A drone's battery slides in from the tail and must lock by itself. Design its holder, 60 a year, no mould budget.

Datum: mid-width, frame centre, battery underside; y forward.
- Battery: 130 wide, 72 high, front at y = 65, tail at −162. Its bottom is 98 wide; the sides slope out to z = 26.
- Rebate, right lower edge: x over 55, z under 19, from the front to y = −102, to refuse a reversed battery.
- Catch pocket below: 22.4 wide, 9 long, 2.9 deep, front wall at y = −60.
- Collar on the front: 20 × 46, tapered, 13 long, at x = −54, z = 48. The floating socket behind it, 14 × 31 with 0.6 mm of float each way, screws on at y = 82, 14 mm to each side.
- Sponge pad ahead of the battery: 20 × 20, 6 thick, at x = 35, z = 43, to press it back against the catch.
- Frame: four 6 mm sleeves at x = ±76, y = ±42, whose 12 mm flanges leave 5 mm under a face at z = 74.
- Landing: 700 N down at y = −37. Release by finger.

Guide, latch, ledge and socket housing in one piece would need a complex mould, so it is sintered in PA12, which also bends enough for a spring.

The walls are 2.5 mm with 0.6 mm of play, and the mouth is flared. The battery slides on two runners. A ledge fills the rebate, so a reversed battery stops against it. A tapered seat with 0.2 mm of play takes the collar.

The latch is a tongue cut free from the floor, 20 mm wide and 3 mm thick, with its barb 36 mm from the root. Releasing bends it 2.6 mm: 1.5 × 3 × 2.6/36² = 0.9% strain. Its tab hangs 18 mm down for a finger, and two lugs hold a pin that stops it from being bent too far.

Of the four ears, the rear two carry 330 N each. At 8 mm from the wall a plain 20 × 5 mm ear would see about 32 MPa, so two ribs under each run down to the floor.

The model, in CadQuery:

```python
"""Cradle. The battery's underside, the brief's z = 0, lies at z = 147 (PACK_Z) here."""

import math
import cadquery as cq

DOWEL_D = 3
PRINT_PLAY = 0.3  # a side, where a bought part lies in a printed one


def corners(x, y):
    return [(x, y), (-x, y), (-x, -y), (x, -y)]


FRAME_SPACERS = corners(76, 42)
PAD_Z = 221
INSERT_D = 4
INSERT_L = 4
PACK_HALF, PACK_FOOT_HALF, PACK_Z, PACK_KNEE, PACK_TOP, PACK_WALL, PACK_ROUND = 65, 49, 147, 173, 219, 2, 7
PACK_FRONT, PACK_LEAD = 65, 1.5  # the battery's front, and the chamfer round it
KEY_X = 55
KEY_Z = 166
KEY_FROM = -100
MAIN_PLUG_AT = (-54, 195)
MAIN_PLUG = (14, 16, 31)
GUIDE = (20, 13, 46)
GUIDE_TAPER = 1
GUIDE_PLAY = 0.2
SOCKET_SEAT = 17
SOCKET_FLANGE = (37, 2, 14)
SOCKET_BOLTS = (-14, 14)
SOCKET_FLOAT = 0.6
BUFFER_AT, BUFFER, BUFFER_SUNK = (35, 190), (20, 6, 20), 3.5  # presses the battery back against its latch
CRADLE_PLAY, CRADLE_WALL, CRADLE_FROM, CRADLE_SIDE_FROM, CRADLE_RAIL_Z, CRADLE_FLANGE_T = 0.6, 2.5, -128, -62, 187, 5
CRADLE_EAR_W, CRADLE_EAR_X, CRADLE_RIB_T, CRADLE_RIB_H, CRADLE_FLARE = 20, 83, 3, 7, 9
LINER_D = 6
LATCH_W, LATCH_T, LATCH_ROOT, LATCH_Y, LATCH_H, LATCH_RAMP, LATCH_PLAY, LATCH_SWING = 20, 3, -24, -60, 2.6, 7, 0.7, 6
TAB_Y, TAB_L, TAB_DROP = -70, 18, 18  # the latch's tab, with room for a finger above it
FLOOR_WINDOWS = [(22, 62, 60), (TAB_Y - 20, 36, 40)]  # y, width and length
LATCH_Z, LATCH_STOP_Y, LATCH_STOP_L = PACK_Z - CRADLE_PLAY - LATCH_T / 2, -64, 35
LATCH_STOP_Z = LATCH_Z - (LATCH_T + DOWEL_D) / 2 / math.cos(math.radians(LATCH_SWING)) - (LATCH_ROOT - LATCH_STOP_Y) * math.tan(math.radians(LATCH_SWING))


def pack_section(grow=0.0):
    """The battery's outline across the aircraft, with its chamfered lower edges."""
    half = [(PACK_FOOT_HALF, PACK_Z), (PACK_HALF, PACK_KNEE), (PACK_HALF, PACK_TOP)]
    outline = cq.Wire.makePolygon(half + [(-x, z) for x, z in reversed(half)], close=True)
    outline = outline.fillet2D(PACK_ROUND, [v for v in outline.Vertices() if v.Y < PACK_TOP - 1])
    outline = outline.fillet2D(PACK_WALL + 1, [v for v in outline.Vertices() if v.Y > PACK_TOP - 1])
    if grow:
        outline = outline.offset2D(grow)[0]
    return cq.Sketch().face(outline)


def rounded_rect(x, y, width, height, radius):
    """A rectangle with round corners, centred on x, y."""
    return cq.Sketch().push([(x, y)]).rect(width, height).reset().vertices().fillet(radius).reset()


def across(y):
    """The plane across the aircraft at y; its normal points to the tail."""
    return cq.Workplane("XZ", origin=(0, y, 0))


def loft_across(start, first, end, last):
    """A loft from one outline across the aircraft, at y = start, to another at y = end."""
    return across(start).placeSketch(first, last.moved(cq.Location((0, 0, start - end)))).loft()


def guide_body(play=0.0, ahead=0.0):
    """The tapered collar round the battery's plug; with play, its seat in the cradle."""
    root, tip = [
        rounded_rect(*MAIN_PLUG_AT, GUIDE[0] + 2 * (play - less), GUIDE[2] + 2 * (play - less), 4 + play - less)
        for less in (0, GUIDE_TAPER)
    ]
    return loft_across(PACK_FRONT + ahead - PACK_LEAD, root, PACK_FRONT + ahead + GUIDE[1], tip)


def key_section(grow=0.0):
    """The rebate in the battery's right lower edge."""
    return cq.Sketch().push([(KEY_X - grow + 10, KEY_Z + grow - 10)]).rect(20, 20).reset()


low, side, (plug_x, plug_z) = PACK_Z - CRADLE_PLAY, PACK_HALF + CRADLE_PLAY + CRADLE_WALL, MAIN_PLUG_AT
floor, front, seat = low - CRADLE_WALL, PACK_FRONT + LATCH_PLAY, PACK_FRONT + SOCKET_SEAT

length = front + CRADLE_WALL - CRADLE_FROM
cradle = (
    across(front + CRADLE_WALL).placeSketch(pack_section(CRADLE_PLAY + CRADLE_WALL)).extrude(length)
    .union(across(front + CRADLE_WALL).center(0, PAD_Z - 4).rect(2 * side, 8).extrude(length))
    .cut(across(front + CRADLE_WALL).center(0, PAD_Z + 4).rect(2 * side, 8).extrude(length))
)

for _, y in FRAME_SPACERS[1:3]:  # four ears under the frame's spacers, each between two ribs that run down to the floor
    cradle = cradle.union(
        cq.Workplane("XY", origin=(0, y, PAD_Z - CRADLE_FLANGE_T))
        .box(2 * CRADLE_EAR_X, CRADLE_EAR_W, CRADLE_FLANGE_T, centered=(True, True, False))
    )
    for s in (-1, 1):
        half = [(PACK_FOOT_HALF + CRADLE_RIB_H, floor), (side + CRADLE_RIB_H, PACK_KNEE - 4), (CRADLE_EAR_X, PAD_Z - CRADLE_FLANGE_T)]
        cradle = cradle.union(
            across(y + s * (CRADLE_EAR_W - CRADLE_RIB_T) / 2)
            .polyline(half + [(-x, z) for x, z in reversed(half)]).close()
            .extrude(CRADLE_RIB_T / 2, both=True)
        )

# housing for the collar and the socket
cradle = cradle.union(
    across(seat)
    .placeSketch(rounded_rect(*MAIN_PLUG_AT, GUIDE[0] + 2 * CRADLE_WALL, GUIDE[2] + 2 * CRADLE_WALL, 6))
    .extrude(seat - front)
).union(across(seat).center(*MAIN_PLUG_AT).slot2D(SOCKET_FLANGE[0], INSERT_D + 5).extrude(seat - front))

buffer_seat = cq.Workplane("XY", origin=(BUFFER_AT[0], front, BUFFER_AT[1]))
cradle = cradle.union(
    buffer_seat.box(BUFFER[0] + 2 * CRADLE_WALL, BUFFER_SUNK + PACK_WALL, BUFFER[2] + 2 * CRADLE_WALL, centered=(True, False, True))
).cut(buffer_seat.box(BUFFER[0] + 1, BUFFER_SUNK, BUFFER[2] + 1, centered=(True, False, True)))

length = front - CRADLE_FROM
cavity = (
    across(front).placeSketch(pack_section(CRADLE_PLAY)).extrude(length)
    # open above, but for a lip on each side
    .union(across(front).center(0, PACK_TOP).rect(2 * PACK_HALF - 12, 8).extrude(length))
    # runners that the case slides on
    .cut(across(front).pushPoints([(s * 40, PACK_Z - 1) for s in (-1, 1)]).rect(4, 2).extrude(length))
)
cradle = cradle.cut(cavity)

# low rails at the tail, a window in each side
cradle = cradle.cut(
    cq.Workplane("YZ")
    .polyline([
        (CRADLE_FROM, PACK_KNEE + 4), (CRADLE_FROM + 10, CRADLE_RAIL_Z), (CRADLE_SIDE_FROM - 8, CRADLE_RAIL_Z),
        (CRADLE_SIDE_FROM, CRADLE_RAIL_Z + 8), (CRADLE_SIDE_FROM, PAD_Z), (CRADLE_FROM, PAD_Z),
    ])
    .close()
    .extrude(side, both=True)
).cut(cq.Workplane("YZ").placeSketch(rounded_rect(0, CRADLE_RAIL_Z + 11, 58, 24, 6)).extrude(side, both=True))

# the mouth is flared
cradle = cradle.cut(
    loft_across(CRADLE_FROM, pack_section(CRADLE_PLAY + PACK_LEAD), CRADLE_FROM + CRADLE_FLARE, pack_section(-PRINT_PLAY))
)

# and so are the high sides and their lips
lip_h = PACK_TOP - CRADLE_RAIL_Z
wide, narrow = [
    rounded_rect(0, PACK_TOP + grow - lip_h / 2, 2 * (PACK_HALF + grow), lip_h, PACK_WALL + 1 + grow)
    for grow in (2 * CRADLE_PLAY, PRINT_PLAY)
]
cradle = cradle.cut(loft_across(CRADLE_SIDE_FROM, wide, CRADLE_SIDE_FROM + CRADLE_FLARE, narrow))

# the ledge that runs in the battery's rebate
cradle = cradle.union(
    across(front).placeSketch(key_section(-CRADLE_PLAY)).extrude(front - KEY_FROM)
    .intersect(across(front).placeSketch(pack_section(CRADLE_PLAY + 1)).extrude(front - KEY_FROM))
)

# the floor's windows, and the slits that free the latch
for y, width, length in FLOOR_WINDOWS:
    cradle = cradle.cut(
        cq.Workplane("XY", origin=(0, 0, floor)).placeSketch(rounded_rect(0, y, width, length, 5)).extrude(CRADLE_WALL)
    )
cradle = cradle.cut(
    cq.Workplane("XY", origin=(0, 0, floor))
    .pushPoints([(s * (LATCH_W / 2 + 1), (LATCH_ROOT + TAB_Y) / 2) for s in (-1, 1)])
    .rect(2, LATCH_ROOT - TAB_Y)
    .extrude(CRADLE_WALL)
)

# a thicker strip of floor carries the latch
cradle = cradle.union(
    cq.Workplane("XY", origin=(0, LATCH_ROOT, low - LATCH_T - 1))
    .box(2 * PACK_FOOT_HALF - 10, 14, LATCH_T + 1, centered=(True, False, False))
)

# the latch: a barb with its ramp toward the tail, and a tab that a finger pulls down
tip, ledge = TAB_Y - TAB_L, low - TAB_DROP
cradle = cradle.union(
    cq.Workplane("YZ")
    .polyline([
        (LATCH_ROOT, low - LATCH_T), (LATCH_ROOT, low), (LATCH_Y, low), (LATCH_Y, PACK_Z + LATCH_H),
        (LATCH_Y - 1, PACK_Z + LATCH_H), (LATCH_Y - LATCH_RAMP, low), (TAB_Y - LATCH_T, low), (TAB_Y - LATCH_T, ledge),
        (tip, ledge), (tip, ledge - LATCH_T), (TAB_Y, ledge - LATCH_T), (TAB_Y, low - LATCH_T),
    ])
    .close()
    .extrude(LATCH_W / 2, both=True)
)

# two lugs carry the pin that stops it
slit, end, bottom = LATCH_W / 2 + 2, LATCH_STOP_L / 2, LATCH_STOP_Z - DOWEL_D - 0.5
for s in (-1, 1):
    lug = [(slit, floor), (slit, bottom), (end, bottom), (end, floor - 4), (PACK_FOOT_HALF - 5, floor)]
    cradle = cradle.union(
        across(LATCH_STOP_Y).polyline([(s * x, z) for x, z in lug]).close().extrude(DOWEL_D + 0.5, both=True)
    )
cradle = cradle.cut(
    cq.Workplane("YZ", origin=(0, LATCH_STOP_Y, LATCH_STOP_Z)).circle(DOWEL_D / 2 + 0.15).extrude(LATCH_STOP_L / 2, both=True)
)

cradle = cradle.cut(
    cq.Workplane("XY", origin=(0, 0, PAD_Z)).pushPoints(FRAME_SPACERS).circle(LINER_D / 2 + PRINT_PLAY).extrude(-CRADLE_FLANGE_T)
)
cradle = cradle.cut(guide_body(GUIDE_PLAY, LATCH_PLAY + 0.3))

# the socket's window is open above, for its leads
cradle = cradle.cut(
    cq.Workplane("XY", origin=(plug_x, seat, plug_z - MAIN_PLUG[2] / 2 - SOCKET_FLOAT - 0.2))
    .box(MAIN_PLUG[0] + 2 * SOCKET_FLOAT + 0.4, SOCKET_SEAT, GUIDE[2], centered=(True, True, False))
)
cradle = cradle.cut(
    across(seat).pushPoints([(plug_x + x, plug_z) for x in SOCKET_BOLTS]).circle(INSERT_D / 2).extrude(INSERT_L + 1.5)
)

result = cradle
```
